At the motor end of a camera track, one part closes the beam and carries the belt drive. Measure from the beam's middle plane (y) and underside (z). The beam has M5 threads at y = ±90, z = −5 and y = ±119, z = 44. The base plate below it is 260 mm wide and reaches z = −20; the rails' tops are at 64.5. A shelf 104 mm wide bolts on outside with three M6 at y = −36, 0 and 36, z = −1, driven from the beam's side. Two M5 struts press at y = ±41, z = 60, with about 620 N each. Both belt strands pass through, backs at y = ±33.35, between z = 36.5 and 61.5. Inside, an M6 buffer post at y = 60, z = 49 pushes with up to 1,500 N. A panel socket with M10 thread sits at y = 105, z = 19. Sixty are needed yearly.

Everything here meets one plane, so a flat 12 mm plate of 6061-T6 is enough: laser-cut, then counterbored, drilled and tapped on the mill.

It is 260 mm wide and runs from z = −20 to 74, so it covers the base plate and the rail ends. A notch 72 mm wide, open at the top, lets the belt through with 2.6 mm beside each strand and 4.5 mm below. The belt can therefore be laid in from above. The notch's lower corners have a 7 mm radius, which still leaves 2 mm to the belt's edges.

The thickness comes from the screws. The shelf's M6 heads sink 7 mm into the inner face, clear of the beam, and still bear on 5 mm. The beam's M5 heads sink 6 mm from outside.

A strut's 620 N acts 44 mm from the beam's box at y = 85. Over the 94 mm high section there, the stress is 620 × 44 / (94 × 12² / 6) = 12 MPa. The buffer's 1,500 N pushes the plate off the beam, 53 mm from the line through the two beam screws on its side. Their counterbores and the socket's hole leave 66 mm of section on that line, so the stress is 1,500 × 53 / (66 × 12² / 6) = 50 MPa. 6061-T6 yields at about 240 MPa, so 12 mm is still enough.

The model, in OpenSCAD:

```openscad
// Drive end plate. x = 0 at the beam's end. drive: 1 at the servo, -1 at the idler, where the plate is turned round.

$fn = 96;
eps = 0.01;

// Screw size, diameter
CLEARANCE = [[2.5, 2.9], [3, 3.4], [4, 4.5], [5, 5.5], [6, 6.6], [8, 9], [10, 11]];
SINK = [[2.5, 5.2], [3, 6.2], [4, 7.8], [5, 9.5], [6, 11], [8, 14], [10, 18]];
BEAM_W = 250;
BEAM_H = 50;
RIB_Y = 90;
RIB_H = 12;
FACE_Z = 19;
SOLE_W = 260;
SOLE_T = 8;
RAIL_Y = 105;
END_T = 12;
END_TOP = 74;
NOTCH_W = 72;
NOTCH_Z = 32;
END_SCREWS = [for (way = [-1, 1], p = [[RIB_Y, -5], [BEAM_W / 2 - 6, BEAM_H - 6]]) [way * p[0], p[1]]];
SHELF_T = 20;
SHELF_TOP = 9;
SHELF_SCREW_Y = 36;
BELT_Z = 49;
ANCHOR_Y = 60;
LIMIT_SOCKET = [RAIL_Y, FACE_Z];
HOUSING_H = 57;
HOUSING_SCREW_Y = 41;
STRUT_H = 12;

SHELF_SCREWS = [for (y = [-SHELF_SCREW_Y, 0, SHELF_SCREW_Y]) [y, SHELF_TOP - SHELF_T / 2]];
STRUT_SCREWS = [for (y = [-HOUSING_SCREW_Y, HOUSING_SCREW_Y]) [y, SHELF_TOP + HOUSING_H - STRUT_H / 2]];
drive = 1;

low = -RIB_H - SOLE_T;
half = SOLE_W / 2;

// Holes along x at the [y, z] places, through the plate unless given a start and an end.
module drilled(places, d, start = -eps, end = END_T + eps) {
    for (p = places)
        translate([start, p[0], p[1]])
            rotate([0, 90, 0])
                cylinder(d = d, h = end - start);
}

// Holes for screws whose heads bear at x = seat, sunk from the outer face or from the beam's side.
module counterbored(places, d, seat, outward = true) {
    drilled(places, lookup(d, CLEARANCE));
    if (outward)
        drilled(places, lookup(d, SINK), start = seat);
    else
        drilled(places, lookup(d, SINK), end = seat);
}

module plan() {
    // Round the notch's inner corners
    offset(r = -7) offset(delta = 7)
        polygon([
            [-half, low], [half, low], [half, END_TOP - 12], [half - 12, END_TOP],
            [NOTCH_W / 2, END_TOP], [NOTCH_W / 2, NOTCH_Z],
            [-NOTCH_W / 2, NOTCH_Z], [-NOTCH_W / 2, END_TOP],
            [12 - half, END_TOP], [-half, END_TOP - 12]
        ]);
}

difference() {
    rotate([90, 0, 90])
        linear_extrude(height = END_T)
            plan();
    counterbored(END_SCREWS, 5, END_T - 6);
    counterbored(SHELF_SCREWS, 6, 7, outward = false);
    drilled([[drive * ANCHOR_Y, BELT_Z]], lookup(6, CLEARANCE));
    if (drive > 0) {
        drilled([LIMIT_SOCKET], 10);
        drilled(STRUT_SCREWS, lookup(5, CLEARANCE));
    }
}
```
